In a robot joint this hollow shaft joins motor, brake and strain-wave reducer. A 16 mm tube, turning at another speed, passes through it. Positions run along the axis from the inner face of the front bearing, minus toward the reducer, in mm:
- ball bearings 25 × 37 × 7 from −7 to 0, and from 49 to 56
- magnet ring, bore 36, from 8 to 44
- wave generator, bonded on, from −39 to −15
- brake disc from 59 to 74, encoder ring from 75 to 80; both, like the wave generator, have a 24 mm bore with a flat 11.2 from the axis
- seal lips for a 24 mm shaft near −14, and for 22 mm near −41
- to be kept clear of: the clamp ring on the front bearing's outer ring, bore 33, from 0 to 2.5; the output flange, which ends at −44.1; the encoder's read head, which begins at 80.9

The motor peaks at 5.6 N m and 2,400 rpm. The wave generator pushes both ways along the axis. The front bearing must locate the shaft, while the rear one floats in its housing. Grease reaches the front end. 200 a year.

Everything here hangs on one axis, so a single turned piece is right, with its seats ground afterwards. I choose 42CrMo4, because the seal lips run directly on it and the wall is thin. Quenched and tempered it has only about 30 HRC, and lips that rub at 3 m/s want at least 45, so the shaft must be nitrided before the last light grinding. The bore is 18 mm, 1 mm clear of the tube all round.

Under the flats 2.2 mm of wall is left. At 5.6 N m the shear there is about 4 MPa, so strength is no concern.

Along its 124 mm the diameters step up from both ends to the magnet drum, and every part can slide on. The bearing seats are 25.01 mm for a light press. The front bearing rests on a 28.2 mm shoulder, and a groove of 24.2 mm on its other side takes a snap ring, so thrust is held both ways. A 40 mm collar stops the magnet ring while it is bonded. Two milled flats, both on the same side, drive wave generator, brake disc and encoder ring without keys. Blackening protects the rest.

The part in FreeCAD (millimetres):

```python
"""Large rotor shaft. The brief's datum, the inner face of the front bearing, lies at z = -31.9 here; the reducer is toward -z."""

import FreeCAD as App
import Part
from FreeCAD import Vector

FIT = 0.04
SEAL_W = 4
CLAMP_T = 2.5
CLAMP_NIP = 0.1
SNAP_T = 1.2
SNAP_SEAT = 0.4
SNAP_LAND = 3
OUTPUT_PILOT = 4.5
READ_GAP = 0.5


class HEAVY:
    bearing = (25, 37, 7)
    ring = 28.8
    shaft_bore = 18
    nose_seal = (22, 28)
    post = 22


class LARGE:
    """A joint module along z, from its branch's axis: output below, cap above, branch to +x. Adds the stations of its stack."""
    od, end = 160, 84
    nose, ring, plate = 14, 28, 5
    stator, rotor = (104, 40), (62, 36)
    kit = HEAVY
    r = od / 2
    out = -end + 3
    ring0 = out + nose
    ring1 = ring0 + ring
    seat = ring1 + 2 * plate
    shield_top = ring1 + plate + 2
    front = shield_top + CLAMP_NIP - kit.bearing[2]
    stator0 = seat + 3
    stator1 = stator0 + stator[1]
    rear = stator1 + 3
    back = rear + kit.bearing[2] + 3
    head = back + kit.post
    nose_end = out + OUTPUT_PILOT + 1
    hub_from, hub_to = nose_end + 0.5 + SEAL_W, front - SNAP_LAND - 1 - SEAL_W


Z = Vector(0, 0, 1)


def sketch(points):
    """A closed outline of (x, z). A third number chamfers that corner if it is negative."""
    corners = [Vector(p[0], 0, p[1]) for p in points]
    outline = []
    for i, p in enumerate(points):
        corner = corners[i]
        if len(p) > 2 and p[2] < 0:
            for other in (corners[i - 1], corners[(i + 1) % len(corners)]):
                outline.append(corner + (other - corner).normalize() * -p[2])
        else:
            outline.append(corner)
    return Part.Face(Part.makePolygon(outline + outline[:1]))


def turned(profile):
    """Revolves an outline of (radius, z) about z."""
    return sketch(profile).revolve(Vector(0, 0, 0), Z, 360)


def rect(u0, u1, v0, v1):
    return [(u0, v0), (u1, v0), (u1, v1), (u0, v1)]


def block(x0, x1, y0, y1, z0, z1):
    return Part.makeBox(x1 - x0, y1 - y0, z1 - z0, Vector(x0, y0, z0))


def shaft_outline(s, stock=0):
    """stock: what is left for grinding on the seats of bearings and seals."""
    d, _, width = s.kit.bearing
    bore, end, seat, shoulder, drum = s.kit.shaft_bore / 2, d / 2 - 0.5 - FIT / 2, d / 2 + 0.005 + stock, s.kit.ring / 2 - 0.3, s.rotor[1] / 2 - FIT / 2
    nose, tail, inner = s.kit.nose_seal[0] / 2 + stock, s.head - READ_GAP, s.front + width
    return [(bore, s.nose_end), (nose, s.nose_end, -0.3), (nose, s.hub_from), (end + stock, s.hub_from, -0.3), (end + stock, s.front - SNAP_LAND), (seat, s.front - SNAP_LAND, -0.3), (seat, inner),
            (shoulder, inner), (shoulder, inner + CLAMP_T + 1), (drum, inner + CLAMP_T + 1, -0.5), (drum, s.stator1 - 2), (drum + 2, s.stator1 - 2), (drum + 2, s.rear - 2),
            (shoulder, s.rear - 2), (shoulder, s.rear), (seat, s.rear), (seat, s.rear + width + 1, -0.3), (end, s.rear + width + 1), (end, tail, -0.5), (bore, tail)]


def snap_groove(s):
    """Diameter, and z from and to."""
    return s.kit.bearing[0] - 2 * SNAP_SEAT, s.front - SNAP_T - 0.05, s.front


def flat_at(kit):
    return kit.bearing[0] / 2 - 1.3


def shaft_flats(s):
    """They drive the wave generator, the brake disc and the motor's encoder ring."""
    return [(s.hub_from, s.hub_to), (s.back, s.head - READ_GAP)]


s = LARGE

d, *groove = snap_groove(s)
p = turned(shaft_outline(s))
p = p.cut(turned(rect(d / 2, s.r, *groove)))
for z0, z1 in shaft_flats(s):
    p = p.cut(block(flat_at(s.kit), s.r, -s.r, s.r, z0, z1))

result = p
Part.show(result)
```
